- Closes the open cable channel in a mower's wheel arm, so that the tyre's studs and wet grass can't reach the motor lead.
- Datum: the wheel's axis on the arm's flat face; x toward the tyre, z up.
- Arm: 40 mm wide. Its channel, 34 wide, runs up the face, then along the underside of a bar at z 63.5, past the steering axis at x 47, where the lead turns upward, and out through the bar's end at x 66. Its mouth there is 35 wide and 8 high.
- Hub motor: a 36 mm flange clamps on the arm's face through this part, with an 11.8 mm pilot and three M4 screws at radius 12, one straight below the axis. The lead leaves through the pilot.
- Tyre: inner side at x 4.7, radius 58 at most.
- The part lies in the motor's clamped joint, so it must not creep. No further screws. 4,000 a year.

The motor's screws clamp this part, and plastic there would creep and loosen them. Metal sheet is right, and an L-shaped strip with a short lip folded up at its end needs no tooling: aluminium 5052, laser-cut and folded, which bends without cracking.

At 1.2 mm it leaves 3.5 mm to the tyre's side. The upright leg covers the face, and the other lies against the bar's underside at z 63.5, over 4 mm above the studs. It runs to x 55, past the steering axis, so the lead is covered from below until it turns upward. A flat leg would leave the channel's mouth at the bar's end open, 35 mm wide and 8 high, and wet grass could reach the lead through it. So the strip's end is folded up into the channel, 6 mm past the steering axis and clear of the lead: a lip 34 wide and 7.4 high. The channel widens a little toward its mouth, which leaves about 0.5 mm round the lip, too narrow for wet grass to pack through.

The strip is 38 wide: 2 mm of overlap on each edge of the channel, and 1 mm short of the arm's edges. The lower end is rounded like the arm. Just before the lip's bend the strip narrows to 34, so that the lip goes in between the channel's walls.

A 12.2 mm hole passes the pilot, and three of 4.5 mm the screws, so the motor's own fastening holds the cover. The bend keeps the horizontal leg in place, with no screw at its end.

The part in build123d (millimetres):

```python
"""Arm cover. Shuts the channel of the hub motor's lead toward the tyre and at the bar's end.

The origin lies on the ground under the steering axis; the brief's datum is at x -47.21, z 57.5 here.
"""

import math
from build123d import *

FRONT_Z = 57.5


def polar(radius, degrees):
    return radius * math.cos(math.radians(degrees)), radius * math.sin(math.radians(degrees))


ARM_UNDER = 121
HUB_X = -46
ARM_HALF = 20
COVER_T, COVER_END, HUB_PILOT = 1.21, 7, (11.8, 2.7)
ARM_FACE = HUB_X - COVER_T
ARM_BOLTS = [polar(12, a) for a in (30, 150, 270)]


def lean(length, degrees):
    return length * math.tan(math.radians(degrees))


def peg(d, z0, z1, draft=0.0, at=(0, 0)):
    """A round peg or hole, d across at z0, narrowing toward z1 by the draft."""
    plane, long = Plane((*at, z0), (1, 0, 0), (0, 0, z1 - z0)), abs(z1 - z0)
    return Solid.make_cone(d / 2, d / 2 - lean(long, draft), long, plane) if draft else Solid.make_cylinder(d / 2, long, plane)


def facing(point, way, across=None):
    """A place whose z points that way."""
    return Plane(point, across or ((0, 1, 0) if abs(way[0]) > 0.9 else (1, 0, 0)), way).location


COVER_HALF = ARM_HALF - 1
LIP_HALF, LIP_HIGH, LIP_CORNER = 17, 7.4, 2  # closes the channel past the lead, with about 0.5 of play all round
COVER_HOLES = [(HUB_PILOT[0] + 0.4, (0, 0)), *[(4.5, at) for at in ARM_BOLTS]]

x, z = ARM_FACE + COVER_T / 2, ARM_UNDER - COVER_T / 2
with BuildPart() as cover:
    with BuildSketch(Plane.XZ):
        with BuildLine():
            FilletPolyline((x, FRONT_Z - COVER_HALF), (x, z), (COVER_END, z), (COVER_END, ARM_UNDER + LIP_HIGH), radius=1.5 * COVER_T)
        trace(line_width=COVER_T)
    extrude(amount=COVER_HALF, both=True)
    with Locations((COVER_END, COVER_HALF, ARM_UNDER), (COVER_END, -COVER_HALF, ARM_UNDER)):
        Box(4 * COVER_T, 2 * (COVER_HALF - LIP_HALF), 3 * LIP_HIGH, mode=Mode.SUBTRACT)  # lets the lip in between the channel's walls
    for low, high, radius in ((0, FRONT_Z, COVER_HALF - 1), (ARM_UNDER, 200, LIP_CORNER)):
        ends = [edge for edge in cover.edges() if abs(edge.length - COVER_T) < 0.01 and low < edge.center().Z < high]
        fillet(ends, radius)
    add([facing((ARM_FACE, 0, FRONT_Z), (1, 0, 0)) * peg(d, 0, COVER_T, 0, at) for d, at in COVER_HOLES], mode=Mode.SUBTRACT)

result = cover.part
```
